Four of these carry a camera mast on the deck of a robot, through a plastic roof that mustn't bear any of it. Take the deck's top as zero. The deck is 6 mm thick and takes a countersunk M6 × 16 from below. The mast's foot lies at 168, is also 6 thick, and takes the same screw from above.

At the front pair the roof spans 163 to 166 and has 16 mm holes. There it must be held up against the foam under the foot, by a standard M12 washer (13 × 24 × 2.5). At the rear pair the roof slopes and has 27 mm holes, and a housing's walls stand 11 mm from the posts' axes; keep 3 mm clear of them. With someone leaning on the head, one post takes about 310 N in push or 200 N in pull. We want one design for all four, 400 a year.

The mast's height and level come from the length between two faces, so this is a bar turned and faced to 168 mm. The load is small: 310 N on the 85 mm² of the tapped tip is under 4 MPa. Aluminium is ample and saves weight high up.

The roof needs a shoulder. The post steps down from 16 to 12 at 160.5, and the washer drops over that tip and rests on the shoulder. With its 2.5 mm it meets the roof's underside at 163. Around an M6 thread the tip still has 3 mm of wall. At the rear, 16 mm leaves exactly the 3 mm asked for. The step does nothing there, but one post for all places saves a second part.

Both ends are tapped M6, 14 deep. The screws enter 10.

The part in build123d (millimetres):

```python
"""Mast post."""

import functools
import math
from build123d import *

DECK_Z, DECK_T = 312, 6  # the deck's underside is level with the shell's lower edge
DECK_TOP = DECK_Z + DECK_T
PITCH = {2: 0.4, 3: 0.5, 4: 0.7, 5: 0.8, 6: 1.0, 8: 1.25}  # ISO coarse threads
FOAM_GAP = 2
ROOF_Z = 484
SHELL_T = 3
POST_D = 16
POST_THREAD = 14
MAST_FOOT_Z = ROOF_Z + FOAM_GAP
POST_TIP_D, ROOF_WASHER_T = 12, 2.5  # a washer on each front post holds the roof up against the gasket
DOWN = (Align.CENTER, Align.CENTER, Align.MAX)


def outline(points, plane=Plane.XY):
    """A polygon of (x, y) or (x, y, corner radius)."""
    with BuildSketch(plane) as sketch:
        with BuildLine():
            Polyline(*[p[:2] for p in points], close=True)
        make_face()
        for x, y, radius in (p for p in points if len(p) > 2 and p[2]):
            fillet(sketch.vertices().sort_by_distance((x, y, 0))[0], radius)
    return sketch.sketch


def chamfered(profile):
    """The corners of a turned profile of (r, z) or (r, z, chamfer)."""
    corners = []
    for before, p, after in zip(profile[-1:] + profile, profile, profile[1:] + profile[:1]):
        for q in (before, after) if len(p) > 2 else (None,):
            f = p[2] / math.dist(p[:2], q[:2]) if q else 0
            corners.append((p[0] + (q[0] - p[0]) * f, p[1] + (q[1] - p[1]) * f) if q else p)
    return corners


def half_section(profile):
    return outline(chamfered(profile), Plane.XZ)


def at(point, way=(0, 0, 1)):
    """A place whose z points along way: a screw's head, or the mouth of a hole."""
    return Plane(origin=point, z_dir=way).location


@functools.cache
def tapped(d, depth):
    """A blind tapped hole, with the run-out of its tap drill."""
    with BuildPart() as hole:
        Cylinder(d / 2, depth, align=DOWN)
        Cylinder((d - PITCH[d]) / 2, depth + 2 * PITCH[d], align=DOWN)
    return hole.part


POST_SHOULDER = ROOF_Z - SHELL_T - ROOF_WASHER_T - DECK_TOP
MAST_POST = [(0, 0), (POST_D / 2, 0, 0.3), (POST_D / 2, POST_SHOULDER, 0.3), (POST_TIP_D / 2, POST_SHOULDER), (POST_TIP_D / 2, MAST_FOOT_Z - DECK_TOP, 0.3), (0, MAST_FOOT_Z - DECK_TOP)]
profile = MAST_POST

with BuildPart() as rod:
    revolve(half_section(profile), Axis.Z)
    with Locations(at((0, 0, profile[-1][1])), at((0, 0, 0), (0, 0, -1))):
        add(tapped(6, POST_THREAD), mode=Mode.SUBTRACT)

result = rod.part
```
